Top frame of a vacuum load lock, on which the lid seals. Origin: inner face of the valve plate at the lock's right end, on the carrier's middle line; x right, y rear, z from the lock's floor.

- Walls beneath: stainless steel, 10 mm thick, top at z 148, outer faces at x -712, y -360 and y 384.
- Right end: meets the valve plate at x 0, flush with its top at z 167.
- Rear: two hinge plates join it at y 392.
- Lid: flat plate over x -693 to 9, y -337 to 363. It opens for every load and is sealed by an O-ring of 5.33 mm cord, bore 840 mm.
- A 584 mm pallet, centred at x -385, y 0, is lowered through by hand.
- Load: 1 bar on the lid. Lock pumped to high vacuum, wiped with alcohol.
- 20 needed yearly.

The lid can only seal on a flat, unbroken face, so the rim is one frame milled from 304 plate, which welds to the walls. Welding draws the frame, and the lid also lies across its joint with the valve plate. So a 25 mm plate is faced to 21 mm and welded in, with the valve plate left 2 mm high as well. Then both tops are faced in one cut to z 167, which leaves the rim's 19 mm, and the groove is milled last.

The mouth is 666 × 674 mm and clears the pallet by 4 mm at its closest, on the left. The O-ring's groove is in the rim, not the lid, so the ring lies in place while the lid is up. At 4.1 mm deep it squeezes the cord 23%, and its inner wall stretches the ring 0.4%, which holds it.

On the right the border is only 15 mm, which still leaves 5 mm between groove and weld.

Air presses the lid down with 47 kN (679 × 687 × 0.1), or 17 N per mm of edge. At most 26 mm inside the wall, that bends the rim with 17 × 26 / (19² / 6) = 7 MPa.

Outer edges are rounded 5 mm, as the operator reaches over them.

CAD program (build123d, mm):

```python
"""Lock rim. x and y are as in the brief; z = 0 is the rim's underside, 148 above the lock's floor."""

from build123d import *

WIDE_W = 6.6
WIDE_D = 4.1
LOCK_L = 712
LOCK_FRONT = -360
LOCK_REAR = 384
RIM_T = 19
LOCK_LEDGE = 8
MOUTH, MOUTH_CORNER = (-681, -15, -324, 350), 30
CUT = Mode.SUBTRACT
UP = (0, 0, 1)


def block(x0, x1, y0, y1, z0, z1, mode=Mode.ADD, r=0):
    with BuildSketch(Plane.XY.offset(z0)) as outline:
        with Locations(((x0 + x1) / 2, (y0 + y1) / 2)):
            if r:
                RectangleRounded(abs(x1 - x0), abs(y1 - y0), r)
            else:
                Rectangle(abs(x1 - x0), abs(y1 - y0))
    extrude(outline.sketch, amount=z1 - z0, dir=UP, mode=mode)


def track(width, depth, r, band, z0, z1, mode=Mode.ADD, at=(0, 0)):
    """A band along a rounded rectangle: an O-ring's groove, or the ring in it."""
    with BuildSketch(Plane.XY.offset(z0)) as outline:
        with Locations(at):
            RectangleRounded(width + band, depth + band, r + band / 2)
            RectangleRounded(width - band, depth - band, r - band / 2, mode=CUT)
    extrude(outline.sketch, amount=z1 - z0, mode=mode)


LID_SEAL = (MOUTH[1] - MOUTH[0] + 13, MOUTH[3] - MOUTH[2] + 13, MOUTH_CORNER + 6.5)
MOUTH_AT = ((MOUTH[0] + MOUTH[1]) / 2, (MOUTH[2] + MOUTH[3]) / 2)
LOCK_PLATE = (-LOCK_L - LOCK_LEDGE, 0, LOCK_FRONT - LOCK_LEDGE, LOCK_REAR + LOCK_LEDGE)
LOCK_CORNER = 14
LOCK_EDGE = 5


def lock_plate(thick):
    """Floor and rim stand out from the walls with a rounded edge."""
    with BuildPart() as plate:
        block(*LOCK_PLATE, 0, thick)
        fillet(plate.edges().filter_by(Axis.Z).group_by(Axis.X)[0], LOCK_CORNER)
        fillet([e for e in plate.edges().filter_by(Plane.XY) if e.center().X < -1], LOCK_EDGE)
    return plate.part


with BuildPart() as rim:
    add(lock_plate(RIM_T))
    block(*MOUTH, 0, RIM_T, CUT, MOUTH_CORNER)
    track(*LID_SEAL, WIDE_W, RIM_T - WIDE_D, RIM_T, CUT, MOUTH_AT)

result = rim.part
```
